The nose of a 10 µL pipette takes the disposable tip and houses seal and piston. Heights are from its lower end.

- Tip: needs a taper 3.1 mm across, widening 0.07 mm per mm for 8 mm; once seated, its mouth is at 7 mm; it pushes up with 30 N.
- Mount: flange face at 108 mm; above it M12 x 1.25 female, 11.25 mm deep, then a 10.4 mm bore.
- Outside, an ejector sleeve slides 5.5 mm down. Bore: 4.1 mm at 8.5, 6.0 at 26, 7.1 at 81, 14 at 100. It comes off for cleaning; the handle hides all above 100 mm.
- Inside: O-ring 1.2 x 1 on a floor at 22 mm, round a 1.25 mm piston that reaches down to 7.8 mm; on the ring, a 2.8 mm gasket and a 2.8 mm seal spring that fill the space up to the bush; a 3.8 mm bush seated at 33.5 mm; a 3.8 mm spring up to 87 mm; a 7.3 mm guide head running from 97 to 112.5 mm.
- Users unscrew it with a spanner. Sample vapour, steam at 121 °C. 20,000 a year.

Vapour and steam lead me to PVDF. The tip seals on the taper, so the mould parts up at the flange and leaves no line there. A 2 mm lead-in from 2.8 mm finds the tip's mouth.

The bore is stepped so that one core pin, held at both ends, forms it. It starts at 1.3 mm, which keeps trapped air small and still clears the piston. The O-ring's counterbore is 2.9 mm: (2.91 - 1.25) / 2 = 0.83 mm for a 1 mm cord, about 17% squeeze. A coned mouth leads the ring in. Steps follow for bush, spring and guide head.

The outside keeps 0.2 mm a side within the sleeve, which it guides. That leaves a wall of about 0.9 mm beside the spring. The weakest section under 30 N is at the tip's mouth, at 3.9 MPa.

A 10 mm hexagon starts at 94 mm, so 6 mm shows for the spanner. Eight turns of thread and a pilot hold the cone straight.

The part in build123d (millimetres):

```python
"""Tip cone. Nose, shaft, hexagon, flange, thread and pilot, with a stepped bore for seal, bush and holder.
The hexagon stands out below the handle once the sleeve is off. The flange's ramp leads the sleeve back."""

from math import radians, tan
from build123d import *

DRAFT = 0.5
LEAN = tan(radians(DRAFT))
PLAY = 0.2  # a side, between mouldings that slide
FIT = 0.1  # a side, between mouldings that sit
FOOT = 100
CARRIER_Z = 8
CONE_THREAD = 12
CONE_THREAD_L = 10
PILOT_D = 10.2
PILOT_L = 6
NOSE_END_D, NOSE_LEAD = 2.8, 2  # the lead-in that finds the tip's mouth
NOSE_D = 3.1
NOSE_TAPER = 0.07
NOSE_L = 8
SLEEVE_Z = 8.5
KNEE_Z = 26
FLARE_Z = 81
FLANGE_Z = FOOT + CARRIER_Z
SLEEVE_TOP = FLANGE_Z - 0.5
SLEEVE = [(3.1, SLEEVE_Z), (3.9, KNEE_Z), (4.45, FLARE_Z), (8.1, FOOT), (8.6, SLEEVE_TOP)]
SLEEVE_BORE = [(r - wall, z) for (r, z), wall in zip(SLEEVE, (1.05, 0.9, 0.9, 1.1, 1.5))]
NOSE_BORE, GLAND_D, GLAND_MOUTH, SPRING_BORE, CONE_BORE = 1.3, 2.9, 3.35, 4, 7.6
BELL_Z, HEX_Z, HEX_AF, FLANGE_D, FLANGE_T = 89, 94, 10, 13.6, 1.5
SEAL_Z = 22
BUSH_Z = 33.5
HOLDER_Z = 87
CONE_L = FLANGE_Z + CONE_THREAD_L + PILOT_L

neck_z, thread_z, flat = FLANGE_Z - FLANGE_T, FLANGE_Z + CONE_THREAD_L, HEX_AF / 2 - (FOOT - HEX_Z) * LEAN
outside = [(NOSE_END_D / 2, 0), (NOSE_D / 2, NOSE_LEAD), ((NOSE_D + NOSE_TAPER * NOSE_L) / 2, NOSE_LEAD + NOSE_L),
           *((r - PLAY, z) for r, z in SLEEVE_BORE[1:3]), (flat - PLAY, BELL_Z), (flat - FIT / 2, neck_z - FLANGE_T),
           (FLANGE_D / 2, neck_z), (FLANGE_D / 2, FLANGE_Z), (CONE_THREAD / 2, FLANGE_Z), (CONE_THREAD / 2, thread_z),
           (PILOT_D / 2, thread_z + 1), (PILOT_D / 2, CONE_L)]
bore = []
for d, z0, z1 in ((NOSE_BORE, 0, SEAL_Z), (GLAND_D, SEAL_Z, BUSH_Z - 0.4), (SPRING_BORE, BUSH_Z, HOLDER_Z), (CONE_BORE, HEX_Z, CONE_L - 1)):
    bore += [(d / 2, z0), (d / 2 + (z1 - z0) * LEAN, z1)]
bore.insert(4, (GLAND_MOUTH / 2, BUSH_Z))  # the O-ring's lead-in
with BuildPart() as cone:
    with BuildSketch(Plane.XZ) as shaft:
        Polygon(*outside, (0, CONE_L), (0, 0), align=None)
        fillet(shaft.vertices().group_by(Axis.Y)[0].sort_by(Axis.X)[-1], 0.25)
    revolve()
    with BuildSketch(Plane.XY.offset(HEX_Z)):
        RegularPolygon(flat, 6, major_radius=False)
    extrude(amount=neck_z - HEX_Z, taper=-DRAFT)
    with BuildSketch(Plane.XZ):
        Polygon((0, 0), *bore, (PILOT_D / 2 - 0.6, CONE_L), (0, CONE_L), align=None)
    revolve(mode=Mode.SUBTRACT)

result = cone.part
```
